Between a drive tray's plastic bezel and its steel front plate, we need a conductive screen that passes air and earths the tray to whatever surrounds it.

Datum: middle of the bezel's rear face, in mm. The bezel is 25.6 high there, and its sides are recessed to x ±51.75. The steel plate's edges lie at z ±13.3 and x ±52.25. The cage is up to 0.2 beyond them; above and below there may instead be an identical tray, up to 0.4 away. On the left, the cage has cut-outs from 6 to 11 above and below mid-height.

Pegs of 2 mm stand at (−46.5, 0) and (37, 7.5); 2.5 mm screws pass at x −42 and 45.5, z ±3.3. Air windows are 20.8 × 21.6 at x −22.9, −0.5 and 21.9.

No air hole may exceed 7.5 in any direction. Contacts must survive sliding in and out. We build 200,000 trays a year, one screen each.

The contacts must follow gaps that vary by tenths of a millimetre, so I use 0.1 mm hard 301 stainless strip, pierced and formed in a progressive die.

Nine arched fingers above and nine below, 5.6 mm wide at 11 mm pitch, rise 0.85 mm from their bands and stand 0.5 mm beyond the steel plate. Upper and lower ones line up, so two trays meet crown on crown. Against cage or neighbour each is pressed 0.3 to 0.5 mm. As a beam resting at both ends it gives 2.5 to 4.2 N, with about 900 MPa at full squeeze, hence the hard temper.

Each side has one 4.6 mm finger; the left one sits at mid-height, where the cage is solid. The sides are the weaker part of the screen, with long stretches between contacts.

Each window has 16 holes, 4.9 mm square and 6.4 mm corner to corner, with 0.4 mm webs and a 1.2 mm one at mid-height. One peg hole is a slot, which allows for peg spacing.

The model, in CadQuery:

```python
"""EMI shield."""

from math import cos, radians, sin, tan
import cadquery as cq

SCREWS = [(x, z) for x in (-42, 45.5) for z in (3.3, -3.3)]  # x, z
SCREW_HOLE = 3
PEGS = [(-46.5, 0), (37, 7.5)]
PEG_HOLE = 2.1
PEG_SLOT = 2.7
AIR, AIR_R, AIR_WEB, AIR_RIB = 4.9, 0.6, 0.4, 1.2
WINDOWS = [-22.9 + n * 22.4 for n in range(3)]
AIR_COLUMNS = [x + (n - 1.5) * (AIR + AIR_WEB) for x in WINDOWS for n in range(4)]
AIR_ROWS = sorted(way * ((AIR_RIB + AIR) / 2 + n * (AIR + AIR_WEB)) for way in (1, -1) for n in (0, 1))
SIDE_L = 2.4
SIDE_FINGER_W = 4.6
SIDE_FINGERS = [(1, -5.7), (-1, 0)]  # side and height; the left one runs between the cage's cut-outs
FOIL, FOIL_R = 0.1, 0.6
SHIELD_W, SHIELD_H, BAND_W, BAND_L, SIDE_H = 104, 25.9, 102, 10.4, 20
FINGER_PITCH, SLIT, FINGER_ROOT = 11, 0.4, -9.2
FINGERS, FINGER_W = 9, 5.6  # in each band; the lower ones meet the next tray's upper ones crown on crown
FINGER_ANGLE, FINGER_R, FINGER_SLOPE, SIDE_FINGER_SLOPE = 14, 5, 2.8, 2.4
SIDE_FINGER_ROOT = -SIDE_L - 0.3
WINDOW_IN = 1.2  # how far the openings at the bends reach into the panel
SIDE_SLOTS, SIDE_SLOT_L = [(2.1, 2.8), (-0.9, 1.2)], 1.4  # z and height; length


def bent(plane, points, radii, thickness, width):
    """A strip along a line with rounded bends, as wide on both sides of the plane."""
    points = [cq.Vector(*point) for point in points]
    runs = [(b - a).normalized() for a, b in zip(points, points[1:])]

    # points and directions along the middle line: its ends, and start, middle and end of each bend
    line = [(points[0], runs[0])]
    for corner, before, after, radius in zip(points[1:], runs, runs[1:], radii):
        half = before.getAngle(after) / 2
        reach = radius * tan(half)
        inward = (after - before).normalized()
        line += [
            (corner - before * reach, before),
            (corner + inward * (radius / cos(half) - radius), (before + after).normalized()),
            (corner + after * reach, after),
        ]
    line.append((points[-1], runs[-1]))

    left, right = [
        [(p.x - d.y * offset, p.y + d.x * offset) for p, d in line]
        for offset in (thickness / 2, -thickness / 2)
    ]
    outline = cq.Workplane(plane).moveTo(*right[0])
    for edge in (left, right[::-1]):
        outline = outline.lineTo(*edge[0])
        for n in range(1, len(edge) - 1, 3):
            outline = outline.lineTo(*edge[n]).threePointArc(edge[n + 1], edge[n + 2])
        outline = outline.lineTo(*edge[-1])
    return outline.close().extrude(width / 2, both=True)


def fixing_holes():
    """Holes for the screws and pegs in the shield; the second peg has a slot."""
    return (
        cq.Workplane("XZ")
        .pushPoints(SCREWS)
        .circle(SCREW_HOLE / 2)
        .pushPoints(PEGS[:1])
        .circle(PEG_HOLE / 2)
        .pushPoints(PEGS[1:])
        .slot2D(PEG_SLOT, PEG_HOLE)
        .extrude(-FOIL)
    )


def finger(plane, level, width, straight):
    """An arched contact that rises from a flange at that level; the plane's x runs from its root to its tip."""
    half, slope = tan(radians(FINGER_ANGLE / 2)), radians(FINGER_ANGLE)
    root, crown = FOIL_R + FOIL / 2, FINGER_R + FOIL / 2
    leg = root * half + straight + crown * tan(slope)
    foot = root * half
    points = [(-0.5, level), (foot, level), (foot + leg * cos(slope), level + leg * sin(slope)), (foot + 2 * leg * cos(slope), level)]
    return bent(plane, points, [root, crown], FOIL, width)


def finger_places():
    """For each finger of the two bands: its band and its x."""
    return [(way, (n - (FINGERS - 1) / 2) * FINGER_PITCH) for way in (1, -1) for n in range(FINGERS)]


top, side, rear = (SHIELD_H - FOIL) / 2, (SHIELD_W - FOIL) / 2, FOIL / 2
bends = [FOIL_R + FOIL / 2] * 2
shield = bent("YZ", [(-BAND_L, top), (rear, top), (rear, -top), (-BAND_L, -top)], bends, FOIL, BAND_W).union(
    bent("XY", [(side, -SIDE_L), (side, rear), (-side, rear), (-side, -SIDE_L)], bends, FOIL, SIDE_H)
)

# fingers in their openings, and slots in the right side's bend
for way, x in finger_places():
    opening = (
        cq.Workplane("XY")
        .box(FINGER_W + 2 * SLIT, BAND_L, 2 * WINDOW_IN, centered=(True, False, True))
        .translate((x, FINGER_ROOT, way * SHIELD_H / 2))
    )
    plane = cq.Plane(origin=(x, FINGER_ROOT, 0), xDir=(0, 1, 0), normal=(way, 0, 0))
    shield = shield.cut(opening).union(finger(plane, top, FINGER_W, FINGER_SLOPE))
for way, z in SIDE_FINGERS:
    plane = cq.Plane(origin=(0, SIDE_FINGER_ROOT, z), xDir=(0, -1, 0), normal=(0, 0, way))
    shield = shield.union(finger(plane, side, SIDE_FINGER_W, SIDE_FINGER_SLOPE))
for z, high in SIDE_SLOTS:
    slot = cq.Workplane("XY").box(2 * WINDOW_IN, 2 * SIDE_SLOT_L, high).translate((SHIELD_W / 2, 0, z))
    shield = shield.cut(slot)

# air and fixing holes
air_holes = (
    cq.Workplane("XZ")
    .pushPoints([(x, z) for x in AIR_COLUMNS for z in AIR_ROWS])
    .rect(AIR, AIR)
    .extrude(-FOIL)
    .edges("|Y")
    .fillet(AIR_R)
)
shield = shield.cut(air_holes).cut(fixing_holes())

result = shield
```
